- Pushes a vacuum contact shut through a spring, and lets the drive go on after the contacts meet.
- Datum: the spring's lower seat, on a driving sleeve, breaker closed.
- The sleeve surrounds this part: 16 mm bore, foot 72 mm below the datum. A 10 mm pin crosses both, 59.1 mm below.
- After contact the sleeve rises 2 mm along the part, and for a moment up to 0.6 mm further, as the drive swings past its latch. Allow 1.5 mm more for setting, and 2.5 mm the other way for wear.
- The spring is 44 mm closed (2,080 N) and 46 mm open (1,660 N). A 3 mm washer with a 13 mm hole and a 6 mm M12 nut hold its top.
- An M12 socket, 20 mm deep, starts 62 mm above, over a 6 mm lock nut.
- An M10 nut, 7 mm high, stands 2 mm under the sleeve's foot and catches it on opening.
- With the breaker open, air and bellows pull the contact, and this part with it, upward with 170 N.
- 1,800 a year, −40 to +40 °C.

One rod has to carry the spring pack, slide in the sleeve and still let the cross pin move. I turn it from C45, thread both ends and mill one slot.

The body is 15.9 mm across, for 0.1 mm of play in the sleeve. It ends in a shoulder 44 mm above the datum. The washer is drawn down onto that shoulder, which fixes the spring's top on the rod without measuring. The spring's length still depends on the M10 nut and on how far the rod is screwed into the socket, so measure those: each millimetre is 210 N.

The slot is 10 mm wide and 17 mm long: the pin's own 10 mm, 2 mm of wipe, 2.5 mm for wear, 1.5 mm for setting and 1 mm for the drive's swing past its latch. That swing takes up to 0.6 mm. Without the last 1 mm, at the slot's upper end, only 0.9 mm would be left for setting; beyond that the pin would strike the slot's end and drive the contact without the spring.

With the breaker open, the spring's 1,660 N and the air's 170 N pull on what is left beside the slot, 51 mm², at 36 MPa. The 7.7 mm relief behind the M10 thread sees 1,830 / 46.6 = 39 MPa. These are loads at rest. The blow as the nut catches the sleeve comes on top and can be several times as much; I haven't worked it out. So the relief's corners have a 0.8 mm radius. Look for cracks there and beside the slot after the breaker's endurance test.

The upper M12 end is 36 mm long. It takes washer, spring nut and lock nut, and enters the socket by 18 mm. A thread can't be finished right up to the shoulder, yet the spring nut has to come down to 3 mm from there. So the end starts with a relief, 9.4 mm across and 3 mm wide. The washer covers it and has no thread to centre it, so hold it central on the shoulder as the nut is tightened. The relief's corners have a 0.8 mm radius too, as the same pull and blow pass through it.

The part in CadQuery (millimetres):

```python
"""Lower rod, upright. z = 0 lies 35 mm below the brief's datum, the spring's lower seat."""

import math
import cadquery as cq


def polar(radius, angle, centre=(0, 0)):
    return (centre[0] + radius * math.cos(math.radians(angle)), centre[1] + radius * math.sin(math.radians(angle)))


RUN = 0.05
BOX_TOP = 215
ROD_THREAD = 12
ROD_SCREWED_IN = 18
ROD_RELIEF = (9.4, 3)  # under the washer, so that the spring nut can run down to it
RELIEF_R = 0.8
WIPE, WIPE_SPARE, WIPE_TAKE_UP = 2, 1.5, 2.5  # the lower rod's slot leaves room to set the wipe, and to take up wear
WIPE_OVER = 1  # and for the drive, which swings up to 0.6 mm past its latch
WIPE_THREAD = 10
WIPE_TAIL = 12
WIPE_RELIEF = (7.7, 3)
ROD_LOW = 97
PUSH_D = 16
PUSH_LOW = -37
SPRING_SEAT = 35
CONTACT_SPRING_L = 44
PIVOT_Z = 135
PIN_D = 10
KNEE_ARM = 22
KNEE_ANGLE = 76
LINK_L = 35
KNEE = polar(KNEE_ARM, KNEE_ANGLE)
WRIST = KNEE[1] + math.sqrt(LINK_L**2 - KNEE[0] ** 2)
WRIST_H = PIVOT_Z + WRIST - BOX_TOP

WRIST_SLOT = (WRIST_H - WIPE - WIPE_TAKE_UP, WRIST_H + WIPE_SPARE + WIPE_OVER)

edge = 1.2
low = PUSH_LOW - WIPE_TAIL
shoulder = SPRING_SEAT + CONTACT_SPRING_L
top = ROD_LOW + ROD_SCREWED_IN
push_r = PUSH_D / 2 - RUN

rod = (
    cq.Workplane("XZ")
    .polyline([
        (0, low),
        (WIPE_THREAD / 2 - edge, low),
        (WIPE_THREAD / 2, low + edge),
        (WIPE_THREAD / 2, PUSH_LOW - WIPE_RELIEF[1]),
        (WIPE_RELIEF[0] / 2, PUSH_LOW - WIPE_RELIEF[1]),
        (WIPE_RELIEF[0] / 2, PUSH_LOW),
        (push_r, PUSH_LOW),
        (push_r, shoulder),
        (ROD_RELIEF[0] / 2, shoulder),
        (ROD_RELIEF[0] / 2, shoulder + ROD_RELIEF[1]),
        (ROD_THREAD / 2, shoulder + ROD_RELIEF[1]),
        (ROD_THREAD / 2, top - edge),
        (ROD_THREAD / 2 - edge, top),
        (0, top),
    ])
    .close()
    .revolve(360, (0, 0), (0, 1))
)

# the blow of opening passes through both reliefs, so their corners are round
roots = [ring for ring in rod.edges("%CIRCLE").vals() if min(abs(ring.radius() - across / 2) for across in (WIPE_RELIEF[0], ROD_RELIEF[0])) < 0.01]
rod = rod.newObject(roots).fillet(RELIEF_R)

# lets the sleeve go on after the contacts meet
slot = (
    cq.Workplane("XZ")
    .center(0, sum(WRIST_SLOT) / 2)
    .slot2D(WRIST_SLOT[1] - WRIST_SLOT[0] + PIN_D, PIN_D, 90)
    .extrude(PUSH_D, both=True)
)

result = rod.cut(slot)
```
